- Clamps an anticlockwise propeller on its motor and forms the rotor's tip.
- The propeller's hub is 18 mm across, nylon, with a 6.1 mm bore. Its top face is z = 0.
- An M6 right-hand stud stands up to z = 6.7; its thread starts below the hub's face.
- Tightened to 2 N m with a spanner, which clamps with about 1,670 N. Thrust adds 6.7 N.
- It turns at 7,000 rpm near people's hands, so no sharp end.
- Crews also handle nuts with left-hand thread; the two must be told apart at a glance.
- 2,000 a year go into new craft.

Tightening by spanner suggests hexagon bar, here 12 mm across flats: the flats come with the stock and the lathe does everything else. I take 6061, which is light and turns easily.

Only the lowest 3 mm keep the hexagon, enough for a spanner. Its full face presses on the hub: 1,670 N on about 95 mm² is 17.5 MPa, which nylon bears.

Above, the nut narrows in a gentle curve to a rounded tip at 13.5 mm, so the end isn't sharp. The thread is 8.3 mm deep and takes the 6.7 mm of stud with room to spare, so the nut always seats on the hub and never on the stud's end. The tapping drill runs to 10 mm, and about 2 mm of metal closes the tip over its point.

The nut stays plain silver; a dark finish is left for the other hand.

The part in OpenSCAD (millimetres):

```openscad
// Cone nut RH. Its M6 thread is tapped right handed.

$fn = 96;

STUD_D = 6;
NUT_AF = 12;
NUT_HEX = 3;
NUT_H = 13.5;
NUT_CONE = [5.5, 35];
NUT_TIP = [2.7, 11.9, 3.1];
NUT_THREAD = 8.3;
NUT_DRILL = 10;

// The length of a 118 degree drill point.
function point_of(diameter) = diameter / 2 / tan(59);

// The points between a and b on a counterclockwise arc of radius r.
function arc(a, b, r, steps = 24) =
    let (
        chord = norm(b - a),
        along = (b - a) / chord,
        centre = (a + b) / 2 + [-along.y, along.x] * sqrt(r * r - chord * chord / 4),
        start = atan2(a.y - centre.y, a.x - centre.x),
        sweep = 2 * asin(chord / 2 / r)
    )
    [for (i = [1 : steps - 1])
        let (angle = start + sweep * i / steps)
        centre + r * [cos(angle), sin(angle)]];

core = (STUD_D - 1) / 2;
cone_foot = [NUT_CONE[0], NUT_HEX];
tip_edge = [NUT_TIP[0], NUT_TIP[1]];
top = [0, NUT_H];

profile = concat(
    [
        [0, NUT_DRILL + point_of(2 * core)],
        [core, NUT_DRILL],
        [core, NUT_THREAD],
        [STUD_D / 2, NUT_THREAD],
        [STUD_D / 2, 0],
        [NUT_AF, 0],
        [NUT_AF, NUT_HEX],
        cone_foot
    ],
    arc(cone_foot, tip_edge, NUT_CONE[1]),
    [tip_edge],
    arc(tip_edge, top, NUT_TIP[2]),
    [top]
);

module nut() {
    intersection() {
        rotate_extrude() polygon(profile);
        translate([0, 0, -1])
            cylinder(r = NUT_AF / 2 / cos(30), h = NUT_H + 2, $fn = 6);
    }
}

nut();
```
